Each of a busbar tee's three open ends needs a bulkhead that keeps dust and splashes out to IP54, so 1,500 a year. Four sleeved bars, 5.5 x 81 mm and up to 105 °C, pass through on edge, 12 and 36 mm either side of the housing's axis. From that axis, side webs stand at 74.2 mm; 4 mm shelves with outer faces at 51 mm start at 60.8 mm, where a 3 mm thick lip turns inward to 44 mm. Beyond the shelves are flanges at 87 mm, with 3 mm beads from 59 to 67 mm; a gasket as wide as the bead fills the room between each bead and the cover. Removable covers lie at 71 mm top and bottom. Two rigid spacer blocks back the part, each with a 4 mm thick fence rising to 68 mm under its cover. Outside the covers' ends, the next joint cover's gasket crosses from bead to bead and must be met at 67 mm; earth brackets on the shelves reach 3 mm inside those ends.

The opening has shelves, lips, beads and four bars, so I fill it with one block of closed-cell EPDM sponge, compression moulded. Ordinary grades stand only about 100 °C continuously, so the bars' 105 °C calls for a peroxide-cured one that is rated for it. All its outlines run along the mould's pull.

The body is 12 mm thick, so that it doesn't buckle when squeezed. The earth brackets press 3 mm into it, a quarter. Its slots are 3.5 x 79 mm, which grips each sleeved bar by 1 mm a side. The outline overlaps shelves and lips by 0.5 mm, and flanges and beads by 1 mm. At the webs 1.5 mm is only 4% of the 38 mm of sponge beside the outer bar, and at the lips' inner faces and the beads the overlap is only about 1% of the half width. The rim is therefore bedded in sealant all along webs, shelves, lips, flanges and beads.

Under the covers a broad rim has nothing rigid beneath it. A 4 x 5 mm lip on the inner face therefore lies on each fence, where the cover squeezes it from 5 to about 3 mm. The rim beside it is bevelled 1.5 mm so that it doesn't bulge out.

On the outer face two sills, 15 mm high, stand out 4 mm. The joint cover's gasket presses them from 71 down to 67 mm.

The model, in CadQuery:

```python
"""End seal. A sponge bulkhead that fills the housing round the four bars, bonded to both spacer blocks."""

import cadquery as cq

SIDES = (-1, 1)
HALF_WIDTH = 90
HALF_HEIGHT = 71
WALL = 3
SHELF_TOP = 51
SHELF_THICK = 4
SHELF_UNDER = SHELF_TOP - SHELF_THICK
BOLT_Y = 69
HEAD_SLOT = 10.4  # width of the slot between a shelf's lip and the web
WEB_IN = BOLT_Y + HEAD_SLOT / 2
SHELF_EDGE = BOLT_Y - HEAD_SLOT / 2 - WALL
LIP_TIP = SHELF_UNDER - WALL
FLANGE_IN = HALF_WIDTH - WALL
BEAD = 3  # a rib inside each flange, which carries a gasket and holds a cover's leg
BEAD_UNDER = 59
COVER_UNDER = HALF_HEIGHT
BAR_WIDTH = 80
BAR_THICK = 4.5  # 2.8 A/mm2
BAR_EDGE = 0.8
CONTACT_PITCH = 24
INNER, OUTER = 0.5, 1.5  # a bar's place, in pitches from the middle
WRAP = 0.5  # thickness of the sleeve on each bar
SEAL_THICK = 12  # sponge, too thick to buckle
SEAL_SQUEEZE = 0.5  # on shelves and lips
WEB_SQUEEZE = 1.5  # of the end seal on the webs
RIM_SQUEEZE = 1.5  # and on the covers
RIM_LIP = 5  # height of a lip on its inner face, which a cover squeezes to 3 on the block's fence
RIM_BEVEL = RIM_SQUEEZE  # so that the rim doesn't bulge out under a cover's end
EAR_SQUEEZE = 1  # and on flanges, beads and gaskets
SEAL_GRIP = 1  # on each side of a bar
SILL_REACH, SILL_HEIGHT = 4, 15  # a step on its outer face, from bead to bead
SILL_TOP = COVER_UNDER  # the joint cover's gasket presses it level with the beads
BEAD_TO_BEAD = 2 * (FLANGE_IN - BEAD + EAR_SQUEEZE)  # length of lips and sills
FENCE_THICK = 4


def both_sides(half):
    """A closed outline from its half at +y."""
    return [*half, *[(-y, z) for y, z in reversed(half)]]


def bar_places():
    return [(way * place * CONTACT_PITCH, 0) for way in SIDES for place in (INNER, OUTER)]


def bars(length, film=0):
    """The four bars, with so much film round each."""
    return (
        cq.Workplane("YZ")
        .pushPoints(bar_places())
        .rect(BAR_THICK + 2 * film, BAR_WIDTH + 2 * film)
        .extrude(length)
        .edges("|X")
        .fillet(BAR_EDGE + film)
    )


def seal_outline():
    """The room between side plates and covers, and the squeeze all round it."""
    web, top = WEB_IN + WEB_SQUEEZE, COVER_UNDER + RIM_SQUEEZE
    flange, bead, step = (face + EAR_SQUEEZE for face in (FLANGE_IN, FLANGE_IN - BEAD, BEAD_UNDER))
    slot, lip, lip_tip = (face + SEAL_SQUEEZE for face in (SHELF_UNDER, SHELF_EDGE, LIP_TIP))
    lip_back, shelf = (face - SEAL_SQUEEZE for face in (SHELF_EDGE + WALL, SHELF_TOP))
    quarter = [(web, slot), (lip_back, slot), (lip_back, lip_tip), (lip, lip_tip), (lip, shelf), (flange, shelf),
               (flange, step), (bead, step), (bead, top)]
    return both_sides([*[(y, -z) for y, z in reversed(quarter)], *quarter])


seal = (
    cq.Workplane("YZ")
    .polyline(seal_outline())
    .close()
    .extrude(SEAL_THICK)
    .faces(">X")
    .edges(">Z or <Z")
    .chamfer(RIM_BEVEL)
    .cut(bars(SEAL_THICK, WRAP - SEAL_GRIP))
)

# the sills, on which the joint covers' gaskets cross
sills = (
    cq.Workplane("YZ")
    .workplane(offset=SEAL_THICK)
    .rarray(1, 2 * SILL_TOP - SILL_HEIGHT, 1, 2)
    .rect(BEAD_TO_BEAD, SILL_HEIGHT)
    .extrude(SILL_REACH)
)

# the lips, which seal under the fixed covers
lips = (
    cq.Workplane("YZ")
    .rarray(1, 2 * (COVER_UNDER + RIM_SQUEEZE) - RIM_LIP, 1, 2)
    .rect(BEAD_TO_BEAD, RIM_LIP)
    .extrude(-FENCE_THICK)
)

result = seal.union(sills).union(lips)
```
